In a palm-sized servo this wheel takes the motor's torque, 17 mN m at stall, and slows it 6.1 times, running greased at about 3,300 rpm. Its driver is a brass pinion with 9 teeth of module 0.3, pressure angle 25°, profile shift 0.45 and 3.5 mm over the tips, at 9.5 mm centres. It turns a coaxial steel pinion whose 13 teeth, also of module 0.3 and 25° but with a profile shift of 0.5, are cut down to 4.17 mm across where the wheel sits. The pocket round it has a radius of 8.45 mm and is 1.2 mm high up to the next wheel; 50,000 are wanted a year.

Nine teeth times 6.1 gives 55. At module 0.3 that is slightly too large for 9.5 mm centres, so the wheel's profile is shifted by -0.85. Its tips come to 16.6 mm and clear the pocket by 0.15 mm.

The tooth force is 17 / 1.35 = 13 N. On a face of 0.8 mm that is roughly 160 MPa at the root, with a form factor of 3, well inside what 7075-T6 stands. So the wheel can be 0.8 mm thin, which leaves 0.4 mm of the pocket's height for running gaps.

The hole is broached with 13 serrations, from 3.7 to 4.15 mm, that take the pinion's own stub teeth with 0.02 mm of interference. The teeth carry the torque, and the press only holds the wheel in place. Blanks are turned from bar and hobbed.

The part in CadQuery (millimetres):

```python
"""First wheel."""

import math
import cadquery as cq


class Gear:
    def __init__(self, module, teeth, shift, tip_d):
        self.module = module
        self.teeth = teeth
        self.shift = shift
        self.tip_d = tip_d


FIRST_WHEEL = Gear(0.3, 55, -0.85, 16.6)
FIRST_PINION = Gear(0.3, 13, 0.5, 4.75)
PRESSURE_ANGLE, BACKLASH = 25, 0.01  # off the thickness of each tooth
FIRST_WHEEL_T = 0.8
STUB = 0.45  # modules of tooth left outside the pitch circle where a pinion sits in its wheel
PRESS = 0.02


def polar(r, degrees):
    return r * math.cos(math.radians(degrees)), r * math.sin(math.radians(degrees))


def root_d(gear):
    return gear.module * (gear.teeth - 2.5 + 2 * gear.shift)


def stub_d(gear):
    return gear.module * (gear.teeth + 2 * STUB)


def flank(gear, inner_d, outer_d, thinning):
    """(radius, half the tooth's width in degrees) from inner_d to outer_d."""
    alpha = math.radians(PRESSURE_ANGLE)
    base_r = gear.module * gear.teeth / 2 * math.cos(alpha)
    at_pitch = (math.pi / 2 + 2 * gear.shift * math.tan(alpha) - thinning / gear.module) / gear.teeth
    points = []
    for k in range(5):
        r = (inner_d + (outer_d - inner_d) * k / 4) / 2
        roll = math.acos(min(base_r / r, 1))
        points.append((r, math.degrees(at_pitch + math.tan(alpha) - alpha - math.tan(roll) + roll)))
    return points


def teeth_sketch(gear):
    """The outline of a spur gear, with a tooth on +x."""
    points = flank(gear, root_d(gear), gear.tip_d, BACKLASH)
    (root_r, root_half), (tip_r, tip_half), pitch = points[0], points[-1], 360 / gear.teeth
    outline = cq.Workplane("XY").moveTo(*polar(root_r, -root_half))
    for k in range(gear.teeth):
        a = k * pitch
        outline = (
            outline
            .spline([polar(r, a - half) for r, half in points[1:]], includeCurrent=True)
            .threePointArc(polar(tip_r, a), polar(tip_r, a + tip_half))
            .spline([polar(r, a + half) for r, half in points[-2::-1]], includeCurrent=True)
            .threePointArc(polar(root_r, a + pitch / 2), polar(root_r, a + pitch - root_half))
        )
    return outline.close()


def serration_bore(pinion):
    """The hole that is drilled in a wheel before it is broached."""
    return round(root_d(pinion) + 0.7 * pinion.module, 1)


def serration(pinion, tight):
    """Corners of the broached hole that takes a pinion's stub teeth."""
    points = flank(pinion, serration_bore(pinion), stub_d(pinion) - tight, BACKLASH + tight)[::2]
    tooth = [(r, -half) for r, half in points] + points[::-1]
    return [polar(r, k * 360 / pinion.teeth + a) for k in range(pinion.teeth) for r, a in tooth]


def serration_sketch(pinion, tight):
    """The broached hole: six corners to a tooth, round at tip and root."""
    corners = serration(pinion, tight)
    tip_r, root_r, pitch = (stub_d(pinion) - tight) / 2, serration_bore(pinion) / 2, 360 / pinion.teeth
    hole = cq.Workplane("XY").moveTo(*corners[0])
    for k in range(0, len(corners), 6):
        a = k / 6 * pitch
        hole = (
            hole
            .lineTo(*corners[k + 1])
            .lineTo(*corners[k + 2])
            .threePointArc(polar(tip_r, a), corners[k + 3])
            .lineTo(*corners[k + 4])
            .lineTo(*corners[k + 5])
            .threePointArc(polar(root_r, a + pitch / 2), corners[(k + 6) % len(corners)])
        )
    return hole.close()


gear = FIRST_WHEEL
thickness = FIRST_WHEEL_T
its_pinion = FIRST_PINION
tight = PRESS

result = (
    teeth_sketch(gear).extrude(thickness)
    .cut(serration_sketch(its_pinion, tight).extrude(thickness))
)
```
